Small trolleys carry a hose along a galvanised pipe rail of 42.4 mm diameter, each on two of these wheels. The wheel runs on top of the rail about an axis 39.2 mm above the rail's own, at up to 18 m/min and under less than 20 N. It turns on one 608 bearing (22 mm outside, 7 mm wide), centred over the rail, with 12 mm spacers against both sides of the inner ring. Side plates stand 25 mm and 38.5 mm from the rail's centre plane. The air is always humid, and fertiliser rules out bare steel on the rail. The yearly need is 9,900, and no tool may cost over 1,000 euro.

With the axis 39.2 mm above the rail's, the running diameter is 36 mm. A groove of 21.9 mm radius, 0.7 mm more than the pipe's, centres the wheel without pinching. The rims rise 7 mm to 50 mm diameter and steer the trolley. At 46 mm wide, the wheel clears the nearer side plate by 2 mm.

PA6 runs quietly on zinc and does not rust. The tool limit rules out a mould, so the wheel is turned from rod.

Nylon swells in humid air and would let go of a plain press fit. The bearing therefore sits in a 21.92 mm seat between a shoulder with a 19 mm bore and a bead of 21.3 mm. It enters through a 22.2 mm mouth, rides up a 1.2 mm ramp and snaps in. The seat is 7.1 mm long, which leaves the bearing 0.1 mm of end play. About 7 mm of nylon remains between seat and groove.

CAD program (CadQuery, mm):

```python
"""Trolley wheel."""

import cadquery as cq

EDGE = 0.5  # lead-in chamfers
RAIL_D = 42.4
ROLLER_D = 36
ROLLER_RIM = 50
ROLLER_W = 46
ROLLER_BORE = 19
ROLLER_SEAT = 21.92
GROOVE_R = RAIL_D / 2 + 0.7
RACE_W = 7
SEAT_W = RACE_W + 0.1
ROLLER_MOUTH, BEAD_BORE, BEAD_LAND, BEAD_RAMP = 22.2, 21.3, 0.8, 1.2  # the bearing snaps in behind a bead, which keeps it when the nylon swells

SEAT_Z = -RACE_W / 2
BEAD_Z = SEAT_Z + SEAT_W
RAMP_Z = BEAD_Z + BEAD_LAND
MOUTH_Z = RAMP_Z + BEAD_RAMP

groove = (
    cq.Workplane("XZ")
    .moveTo(ROLLER_D / 2 + GROOVE_R, 0)
    .circle(GROOVE_R)
    .revolve(360, (0, 0, 0), (0, 1, 0))
)

wheel = (
    cq.Workplane("XZ")
    .polyline([
        (ROLLER_BORE / 2, -ROLLER_W / 2),
        (ROLLER_RIM / 2, -ROLLER_W / 2),
        (ROLLER_RIM / 2, ROLLER_W / 2),
        (ROLLER_MOUTH / 2, ROLLER_W / 2),
        (ROLLER_MOUTH / 2, MOUTH_Z),
        (BEAD_BORE / 2, RAMP_Z),
        (BEAD_BORE / 2, BEAD_Z),
        (ROLLER_SEAT / 2, BEAD_Z),
        (ROLLER_SEAT / 2, SEAT_Z),
        (ROLLER_BORE / 2, SEAT_Z),
    ])
    .close()
    .revolve(360, (0, 0, 0), (0, 1, 0))
    .faces("<Z or >Z")
    .edges()
    .chamfer(EDGE)
    .cut(groove)
)

result = wheel
```
